Design the liquid tank of a crop spraying drone. It also carries the battery and the pump. Datum: ground at the drone's centre; x right, y forward, z up.

- 10 litres, with room for foam; it must drain in level flight.
- Four M6 screws hold it, at x = ±146.5, y = ±55, z = 309, on faces that lean inward by 3 degrees toward the top. A hard landing puts 120 N on each.
- Battery plate: M4 at (±60, ±122), level at z = 340. The battery is 163 mm wide and 224 mm long.
- Pump: M4 at (±32, -126) and (±32, -166); flow meter: (81, -98) and (55, -146); all from below at z = 218.
- Filler at (0, 196), 64 mm opening; outlet at (0, 60), 22 mm.
- Room: the landing gear's upper braces run along y at x = ±182, z = 287, and the clamps on them leave x within ±158. The legs, at y = ±130, lean in and leave ±148 at z = 372. Below, the room ends at z = 150.
- The maker's hollow moulds can't hold inserts.
- Herbicides, sun. 300 a year.

For 300 a year I rotomould it in UV-stabilised polyethylene with a 3 mm wall. The material stands the chemicals and the sun and shows the level, and the mould is simple.

The battery lies on a flat deck between two raised shoulders, which add room for foam beside it. They rise above the filler's opening and so keep their air; the 14.8 litres that the tank holds to the brim lie below the deck. Below, the rear floor is a level pad for pump and flow meter. From there it falls 50 mm to a flat sump over the outlet, so the last liquid gathers there. The lower sides slope in at 35 degrees.

The upper walls have 3 degrees of draft, which the side screws' faces follow. Large radii keep the powder from thinning at the corners.

The wall closes round fourteen blind pockets, 8 mm for M6 and 5.6 mm for M4, and threaded inserts are set in them hot afterwards. As the pockets are closed, no screw can leak. Only the filler and outlet openings are cut through after moulding.

CAD program (CadQuery, mm):

```python
"""Tank."""

import math
import cadquery as cq

ARM_Z = 507
HUB_GAP, PLATE_T = 50, 2
LOWER_TOP = ARM_Z - HUB_GAP / 2
HUB_BOTTOM = LOWER_TOP - PLATE_T
LEG_TOP = 130  # x and y of a leg's axis under the hub
LEAN = 15
UPPER_BRACE_Z = 287
SIN, COS = math.sin(math.radians(LEAN)), math.cos(math.radians(LEAN))
BRACKET_REACH = 32.5
BRACKET_OFFSET = 24
TANK_BRACKET_Y = 55
TANK_WALL, TANK_DRAFT, TANK_SLOPE = 3, 3, 35
TANK_WIDEST, TANK_DECK, TANK_SHOULDER, TANK_PAD, TANK_SUMP = 278, 340, 372, 218, 168
INSERT_FLANGE = 1.5
BRACE_X = LEG_TOP + (HUB_BOTTOM - UPPER_BRACE_Z) * SIN / COS
TANK_HALF = BRACE_X + (UPPER_BRACE_Z - TANK_WIDEST) * math.tan(math.radians(TANK_DRAFT)) - (BRACKET_REACH + INSERT_FLANGE) / math.cos(math.radians(TANK_DRAFT))
TANK_PLAN = [(75, -225), (TANK_HALF, -155), (TANK_HALF, 180), (65, 258)]  # right half
TANK_CORNER_R, TANK_BELLY_R, TANK_EDGE_R, TANK_BEND_R = 95, 30, 10, 30
TANK_KEEL = [(-300, TANK_PAD), (-65, TANK_PAD), (5, TANK_SUMP), (100, TANK_SUMP), (300, 195)]
SHOULDER_X, SHOULDER_YS, SHOULDER_DRAFT, SHOULDER_RS = 94, (-122, 150), 25, (34, 14, 10)  # radii: plan, top, root
FILLER_Y = 196
FILLER_HOLE = 64
OUTLET_Y = 60
OUTLET_HOLE = 22
INSERTS, MELT_ROOM = {4: (5.6, 10, 10), 6: (8, 13, 13)}, 1  # heat-set in blind pockets, so that the wall stays whole: pocket, flange, length
BATTERY_SCREWS = [(i * 60, j * 122) for i in (1, -1) for j in (1, -1)]
PUMP_Y = -180
PUMP_SCREWS = [(i * 32, PUMP_Y + y) for i in (1, -1) for y in (14, 54)]
METER_AT = (68, -122)
METER_SCREWS = [(METER_AT[0] + i * 13, METER_AT[1] + i * 24) for i in (1, -1)]


def tan(degrees):
    return math.tan(math.radians(degrees))


def wall_frame(side, y):
    """The upper brace's axis, with x square to the tank's side wall."""
    inward = (-side, 0, -tan(TANK_DRAFT))
    return cq.Location(cq.Plane((side * BRACE_X, y, UPPER_BRACE_Z), inward, (0, side, 0)))


BRACKET_FACE = cq.Location(cq.Plane((BRACKET_REACH, BRACKET_OFFSET, 0), (0, 1, 0), (1, 0, 0)))
TANK_BRACKETS = [wall_frame(side, y) for side in (1, -1) for y in (TANK_BRACKET_Y, -TANK_BRACKET_Y)]
SIDE_INSERTS = [at * BRACKET_FACE * cq.Location((0, 0, INSERT_FLANGE), (1, 0, 0), 180) for at in TANK_BRACKETS]
DECK_INSERTS = [cq.Location((x, y, TANK_DECK)) for x, y in BATTERY_SCREWS]
PAD_INSERTS = [cq.Location((x, y, TANK_PAD), (1, 0, 0), 180) for x, y in PUMP_SCREWS + METER_SCREWS]


def tank_top():
    """All under the deck and its two shoulders, between which the battery lies."""
    corner, top, root = SHOULDER_RS
    shoulders = (
        cq.Sketch()
        .push([(side * (SHOULDER_X + 100), sum(SHOULDER_YS) / 2) for side in (1, -1)])
        .rect(200, SHOULDER_YS[1] - SHOULDER_YS[0])
        .reset()
        .vertices()
        .fillet(corner)
    )
    return (
        cq.Workplane("XY")
        .box(800, 800, TANK_DECK, centered=(True, True, False))
        .union(
            cq.Workplane("XY", origin=(0, 0, TANK_DECK))
            .placeSketch(shoulders)
            .extrude(TANK_SHOULDER - TANK_DECK, taper=SHOULDER_DRAFT)
        )
        .faces(">Z")
        .edges()
        .fillet(top)
        .edges(cq.selectors.BoxSelector((-399, -399, TANK_DECK - 0.01), (399, 399, TANK_DECK + 0.01)))
        .fillet(root)
    )


def tank_bottom():
    """All above the keel line: a pad for the pump, then down to the sump."""
    side = (
        cq.Sketch()
        .polygon([*TANK_KEEL, (300, 400), (-300, 400), TANK_KEEL[0]])
        .vertices("not(<X or >X)")
        .fillet(TANK_BEND_R)
    )
    return cq.Workplane("YZ").placeSketch(side).extrude(300, both=True)


def creases(part):
    """The edges at which two faces meet at an angle."""
    found = []
    for edge in part.edges().vals():
        faces = edge.ancestors(part.val(), "Face").Faces()
        middle = edge.positionAt(0.5)
        if len(faces) == 2 and faces[0].normalAt(middle).dot(faces[1].normalAt(middle)) < 0.99:
            found.append(edge)
    return found


def tank_body():
    points = [*TANK_PLAN, *[(-x, y) for x, y in TANK_PLAN[::-1]]]
    plan = cq.Wire.makePolygon([cq.Vector(x, y, TANK_WIDEST) for x, y in points], close=True)
    plan = plan.fillet2D(TANK_CORNER_R, plan.Vertices())
    depth = TANK_WIDEST - TANK_SUMP + 5
    foot = plan.offset2D(-depth * tan(TANK_SLOPE), "intersection")[0].moved(cq.Location((0, 0, -depth)))
    body = (
        cq.Workplane("XY")
        .add(plan)
        .toPending()
        .extrude(TANK_SHOULDER - TANK_WIDEST + 10, taper=TANK_DRAFT)
        .union(cq.Workplane(obj=cq.Solid.makeLoft([plan, foot])))
        .edges(cq.selectors.BoxSelector((-400, -400, TANK_WIDEST - 0.01), (400, 400, TANK_WIDEST + 0.01)))
        .fillet(TANK_BELLY_R)
        .intersect(tank_top())
        .intersect(tank_bottom())
    )
    return body.newObject(creases(body)).fillet(TANK_EDGE_R)


TANK_INSERTS = [(6, at) for at in SIDE_INSERTS] + [(4, at) for at in DECK_INSERTS + PAD_INSERTS]


def insert_boss(d):
    """The wall as it closes round the pin of an insert's pocket, whose mouth lies on z = 0."""
    pocket, _, length = INSERTS[d]
    return (
        cq.Workplane("XY", origin=(0, 0, -TANK_WALL / 2))
        .circle(pocket / 2 + TANK_WALL)
        .extrude(-(length + MELT_ROOM + TANK_WALL / 2))
        .faces("<Z")
        .edges()
        .fillet(TANK_WALL)
    )


def insert_pocket(d):
    pocket, _, length = INSERTS[d]
    return cq.Workplane("XY").circle(pocket / 2).extrude(-(length + MELT_ROOM))


tank = tank_body().solids().shell(-TANK_WALL)
for d, at in TANK_INSERTS:
    tank = tank.union(cq.Workplane(obj=insert_boss(d).val().moved(at)))
for d, at in TANK_INSERTS:
    tank = tank.cut(cq.Workplane(obj=insert_pocket(d).val().moved(at)))

# the two openings that are cut after moulding
outlet = cq.Workplane("XY", origin=(0, OUTLET_Y, TANK_SUMP - 1)).circle(OUTLET_HOLE / 2).extrude(TANK_WALL + 3)
filler = cq.Workplane("XY", origin=(0, FILLER_Y, TANK_DECK + 1)).circle(FILLER_HOLE / 2).extrude(-(TANK_WALL + 3))

result = tank.cut(outlet).cut(filler)
```
